- Belly hatch of a drone that also carries its electronics, so that all of it comes out in one move. 200 a year.
- Datum: x from the nose, y from the centreline. It seats upward on a floor, in an opening x = 210.5 to 346.5, y = ±217.5.
- M4 screws: (230, ±209), (327, ±209), (217, ±25), (338, 0).
- The nose strut, 32 across, passes at x = 218 to 252 and leans forward going down.
- M3 pairs, spaced in y: fuse (236, −168) 40 apart; current sensor (236, −108) 32; speed controller (314, −125) 62; radio (299, 68) 38; receiver (326, 68) 28.
- Power board centred at (278, 148), M3 holes 103 x 87 apart.
- Four damper necks of 5 mm, 55 x 46 apart round (251, 68).
- Arming socket, 31 x 16, at (246, −51), reached from outside.
- The speed controller needs outside air.
- Load: about 0.4 kg at up to 4 g.

At 4 g the electronics pull with some 16 N over seven screws, so 2 mm birch plywood is enough. It is laser-cut, which places the two dozen small holes in the same pass as the outline. The plate is 135 x 434 mm, with 0.5 mm of gap all round.

The strut decides the one awkward feature. As it leans forward below the body, a closed hole would trap the hatch. I cut a slot 34 mm wide from the front edge back to x = 254, so the hatch drops straight down past it. Two screws stand close beside the slot, at y = ±25, because the edge is interrupted there.

Three air slots, 56 x 6 mm, lie just ahead of the speed controller. The arming socket's opening has 0.1 mm of play a side, for glue.

Screw holes are 4.5 mm for M4 and 3.4 mm for M3. The underside is painted, since it faces wet grass.

CAD program (CadQuery, mm):

```python
"""Avionics hatch. Carries the electrics, and drops out with them past the nose strut."""

import cadquery as cq

THIN_PLY = 2
PLAY = 0.1  # on each side of a tab, sleeve or insert, for the glue
CLEAR = {3: 3.4, 4: 4.5, 5: 5.5, 6: 6.1}  # screw holes; the M6 is an axle and fits closely
FRAME_X = [206, 348, 601, 890, 923]  # front faces; the last two are the main gear's beams
WINDOW_R = 7
TAB = 20
# x0, x1, half, ear, screws
AVIONICS = (217, 340, 198, 19, [(x, y) for x in (230, 327) for y in (-209, 209)] + [(217, -25), (217, 25), (338, 0)])
HATCH_LAP = 6
STRUT_SLOT = (254, 17)
TRAY_XY = (251, 68)
DAMPER_PITCH = (55, 46)
DAMPER_NECK = 5
# x, y, screw pitch
FUSE_HOLDER = (236, -168, 40)
POWER_MODULE = (236, -108, 32)
SPEED_CONTROLLER = (314, -125, 62)
RADIO = (299, 68, 38)
RECEIVER = (326, 68, 28)
HATCH_MODULES = [FUSE_HOLDER, POWER_MODULE, SPEED_CONTROLLER, RADIO, RECEIVER]
AS150 = (31, 16)
ARMING_XY, AIR_INLET = (246, -51), (272, -130, 56, 6)
BOARD_XY = (278, 148)
BOARD_L = 112
BOARD_W = 96
BOARD_EDGE = 4.5
SIDES = (-1, 1)


def plate(x0, x1, y0, y1, r):
    return (
        cq.Workplane("XY", origin=((x0 + x1) / 2, (y0 + y1) / 2, 0))
        .rect(x1 - x0, y1 - y0)
        .extrude(THIN_PLY)
        .edges("|Z")
        .fillet(r)
    )


def module_screws(*modules):
    return [(x, y + side * pitch / 2) for x, y, pitch in modules for side in SIDES]


def hatch_plate(hatch):
    x0, x1, half, ear, screws = hatch
    return (
        plate(x0 - HATCH_LAP, x1 + HATCH_LAP, -half - ear, half + ear, WINDOW_R)
        .faces(">Z")
        .workplane(origin=(0, 0, 0))
        .pushPoints(screws)
        .hole(CLEAR[4])
    )


strut_slot = plate(FRAME_X[0] - TAB, STRUT_SLOT[0], -STRUT_SLOT[1], STRUT_SLOT[1], STRUT_SLOT[1] - 1)

hatch = (
    hatch_plate(AVIONICS)
    .cut(strut_slot)
    .faces(">Z")
    .workplane(origin=(0, 0, 0))
    .pushPoints(module_screws(*HATCH_MODULES))
    .hole(CLEAR[3])
    .pushPoints([TRAY_XY])
    .rect(*DAMPER_PITCH, forConstruction=True)
    .vertices()
    .hole(DAMPER_NECK)
    .pushPoints([BOARD_XY])
    .rect(BOARD_L - 2 * BOARD_EDGE, BOARD_W - 2 * BOARD_EDGE, forConstruction=True)
    .vertices()
    .hole(CLEAR[3])
    .pushPoints([ARMING_XY])
    .rect(AS150[0] + 2 * PLAY, AS150[1] + 2 * PLAY)
    .cutThruAll()
    .pushPoints([(AIR_INLET[0] + i * 2 * AIR_INLET[3], AIR_INLET[1]) for i in (-1, 0, 1)])
    .slot2D(*AIR_INLET[2:], angle=90)
    .cutThruAll()
)

result = hatch
```
